- Carries a folding rotor arm on the side of a drone frame. The same piece should serve all four corners.
- Datum: hinge pin axis at mid height; x along the open arm, y the way it folds, through 126°.
- Hinge pin 12 mm. The arm's root and its spacers are 60 mm high. Open, the root stops against y = -72, from x = 0 to 92.
- Latch pin 8 mm at (112.0, -84.8), parallel to the hinge; the lever's knuckle is 60 mm high.
- The frame's face lies 61 mm behind the hinge, its normal 36° from x towards y. Four M6 bolts at ±27 along it and ±24 in height, and two 8 mm dowels at ±25 in height, centre 14 mm towards -y from the pin's foot on that face. A 34 mm cable way goes through that centre.
- Rotor thrust 490 N at x = 900; latch pull about 800 N.
- 1,600 a year, outdoors.

The thrust puts 490 x 0.9 = 441 N·m on the pin. I make the fork 74 mm high with two 6.8 mm plates, so their centres are 67 mm apart and each takes 6.6 kN. Bearing pressure is 6,600 / (12 x 6.8) = 81 MPa, which suits 7075.

It is milled from solid, with 10.5 mm corners in the deep pockets so that a long cutter can reach. The 60.4 mm opening gives the arm's root 0.4 mm of play. A 5 mm wall behind y = -72 is the stop, and a 7 mm back plate takes the bolts.

The plates are alike and both pin holes have a lead-in on either face, so the fork can be fitted either way up. One dowel hole is round. The other is a slot along the line of the two, so a small error in pitch doesn't jam it. Windows in both plates save weight.

The model, in build123d:

```python
"""Hinge fork."""

import math
from collections import namedtuple
from build123d import *

UP = (0, 0, 1)
DOWN = (0, 0, -1)
ADD = Mode.ADD
CUT = Mode.SUBTRACT
SIDES = (1, -1)
PITCH = {3: 0.5, 4: 0.7, 5: 0.8, 6: 1, 8: 1.25, 9.73: 0.907, 10: 1, 12: 1}  # 9.73 is G1/8; M10 and M12 are fine threads
CLEAR = {3: 3.4, 4: 4.5, 5: 5.5, 6: 6.6, 8: 9}
LEAD_IN = 0.5
DRILL_POINT = 140
Bore = namedtuple("Bore", "at along d depth kind through", defaults=("drill", True))


def sin(degrees):
    return math.sin(math.radians(degrees))


def cos(degrees):
    return math.cos(math.radians(degrees))


def tan(degrees):
    return math.tan(math.radians(degrees))


def polar(radius, degrees):
    return radius * cos(degrees), radius * sin(degrees)


def turned(point, degrees, origin=(0, 0)):
    """A corner turned about zero, then moved to origin."""
    x, y, *radius = point
    return (origin[0] + x * cos(degrees) - y * sin(degrees), origin[1] + x * sin(degrees) + y * cos(degrees), *radius)


def oblong(x0, x1, y0, y1, radius=0):
    return [(x0, y0, radius), (x1, y0, radius), (x1, y1, radius), (x0, y1, radius)]


def anticlockwise(corners):
    area = sum(a[0] * b[1] - b[0] * a[1] for a, b in zip(corners, corners[1:] + corners[:1]))
    return corners if area > 0 else corners[::-1]


def outline(corners):
    """A face through corners (x, y); a third number rounds that corner."""
    corners = anticlockwise(list(corners))
    points = [Vector(c[0], c[1]) for c in corners]
    bends = []
    for k, (corner, point) in enumerate(zip(corners, points)):
        back, on = (points[k - 1] - point).normalized(), (points[(k + 1) % len(points)] - point).normalized()
        radius, half = corner[2] if len(corner) > 2 else 0, back.get_angle(on) / 2
        crown = point + (back + on).normalized() * (radius / sin(half) - radius) if radius else None
        bends.append((point + back * (radius / tan(half)), crown, point + on * (radius / tan(half))))
    edges = []
    for (start, crown, end), (following, _, _) in zip(bends, bends[1:] + bends[:1]):
        if crown is not None:
            edges.append(Edge.make_three_point_arc(start, crown, end))
        if (following - end).length > 1e-6:
            edges.append(Edge.make_line(end, following))
    return Face(Wire(edges))


def pad(corners, start, end, plane=Plane.XY, mode=ADD):
    """Extrudes an outline between two levels of a plane."""
    return extrude(plane.offset(start) * outline(corners), end - start, dir=plane.z_dir, mode=mode)


def spin(profile, at=Location(), mode=ADD):
    """Revolves a profile (radius, z) about the z axis of at."""
    return revolve(at * (Plane.XZ * outline(profile)), Axis.Z.located(at), mode=mode)


def facing(point, direction):
    return Plane(Vector(point), z_dir=Vector(direction)).location


def drilled_depth(hole):
    """A blind thread has its tap drill three pitches deeper."""
    return hole.depth + (3 * PITCH[hole.d] if hole.kind == "tap" and not hole.through else 0)


def drill(holes):
    for hole in holes:
        r, depth = hole.d / 2, hole.depth + 0.2 * hole.through
        profile = [(0, -0.2), (r, -0.2), (r, depth)]
        if hole.kind == "ream":
            profile[1:2] = [(r + LEAD_IN, -0.2), (r + LEAD_IN, 0), (r, LEAD_IN)]
        if hole.kind == "tap" and not hole.through:
            r, depth = r - PITCH[hole.d] / 2, drilled_depth(hole)
            profile += [(r, hole.depth), (r, depth)]
        point = 0 if hole.through or hole.kind == "flat" else r / tan(DRILL_POINT / 2)
        spin(profile + [(0, depth + point)], facing(hole.at, hole.along), CUT)


HINGE_X = 213
ARM_ANGLE = 36
SIDE_X = 142
SIDE_T = 10
SIDE_FACE = SIDE_X + SIDE_T
BOLT_SHIFT, BOLT_Y, BOLT_Z = 14, 27, 24  # fork bolts: centre of the pattern from the pin, half pitches
FORK_DOWEL = 25
DOWEL_D = 8
CABLE_WAY = 34  # a nylon bush lines it
FORK_H, FORK_GAP, FORK_WALL, FORK_WALL_END = 37, 30.2, 5, 92  # half height, half gap
STOP_Y = -72
FORK_BACK, FORK_SEAT = SIDE_FACE - HINGE_X, 7
LATCH_LUG = (132, -86)
LATCH_THROW = 20
LATCH_OVER = 3.5
LATCH_PIVOT = turned((-LATCH_THROW, 0), -LATCH_OVER, LATCH_LUG)
HINGE_PIN_D = 12
LATCH_PIN_D = 8
FORK_HEEL = (STOP_Y - FORK_WALL - FORK_BACK * sin(ARM_ANGLE)) / cos(ARM_ANGLE)
FORK_OUTLINE = [turned((FORK_BACK, FORK_HEEL, 1), ARM_ANGLE), (84, STOP_Y - FORK_WALL, 11), (99, -99, 6), (126, -99, 6), (126, -40, 6), (18, 18, 16), (-10, 18, 16),
                turned((FORK_BACK + FORK_SEAT + 3, 23, 11), ARM_ANGLE), turned((FORK_BACK, 23, 1), ARM_ANGLE)]
FORK_WINDOWS = [[(-2, -22, 5.5), (-2, -63, 5.5), (48, -63, 5.5), (12, -22, 5.5)], [(20, 4, 5.5), (24, -22, 5.5), (59, -60, 5.5), (72, -23, 5.5)],
                [(68, -63, 5.5), (117, -63, 5.5), (117, -45, 5.5), (81, -26, 5.5)]]
FORK_POCKET, FORK_SLOT = -38, -15  # where the pocket over the bolts and the slot along the stop begin
FORK_CORNER = 10.5


def fork_point(out, y, z=0):
    return (*turned((FORK_BACK + out, y - BOLT_SHIFT), ARM_ANGLE), z)


FORK_OUT = (*polar(1, ARM_ANGLE), 0)
FORK_FLOOR = Plane(fork_point(FORK_SEAT, 0), x_dir=(*polar(1, ARM_ANGLE + 90), 0), z_dir=FORK_OUT)
FORK_BACK_HOLES = [Bore(fork_point(0, a * BOLT_Y, b * BOLT_Z), FORK_OUT, CLEAR[6], FORK_SEAT) for a in SIDES for b in SIDES] + [Bore(fork_point(0, 0), FORK_OUT, CABLE_WAY, FORK_SEAT)]
FORK_DOWEL_HOLE = Bore(fork_point(0, 0, -FORK_DOWEL), FORK_OUT, DOWEL_D, FORK_SEAT, "ream")
FORK_DOWEL_SLOT = oblong(-DOWEL_D / 2 - 0.01, DOWEL_D / 2 + 0.01, FORK_DOWEL - 4.6, FORK_DOWEL + 4.6, DOWEL_D / 2)  # the second dowel has room along the line of the two
FORK_PIN_HOLES = [Bore((0, 0, FORK_H), DOWN, HINGE_PIN_D, 2 * FORK_H, "ream"), Bore((*LATCH_PIVOT, FORK_H), DOWN, LATCH_PIN_D, 2 * FORK_H, "ream")]
FORK_LEAD_INS = [hole._replace(at=(*hole.at[:2], -FORK_H), along=UP) for hole in FORK_PIN_HOLES]  # either face may be on top

with BuildPart() as fork:
    pad(FORK_OUTLINE, -FORK_H, FORK_H)
    pad(oblong(FORK_POCKET, 80, -FORK_GAP, FORK_GAP, FORK_CORNER), 0, 150, FORK_FLOOR, CUT)
    pad(oblong(FORK_SLOT, 160, -FORK_GAP, FORK_GAP, FORK_CORNER), -40, -STOP_Y, Plane.XZ, CUT)
    pad(oblong(FORK_WALL_END, 160, -FORK_GAP, FORK_GAP, FORK_CORNER), 0, 110, Plane.XZ, CUT)
    for window in FORK_WINDOWS:
        pad(window, FORK_GAP - 4, FORK_H, mode=CUT)
        pad(window, -FORK_H, 4 - FORK_GAP, mode=CUT)
    pad(FORK_DOWEL_SLOT, -FORK_SEAT - 0.1, 0.1, FORK_FLOOR, CUT)
    drill(FORK_BACK_HOLES + FORK_PIN_HOLES + FORK_LEAD_INS + [FORK_DOWEL_HOLE])

result = fork.part
```
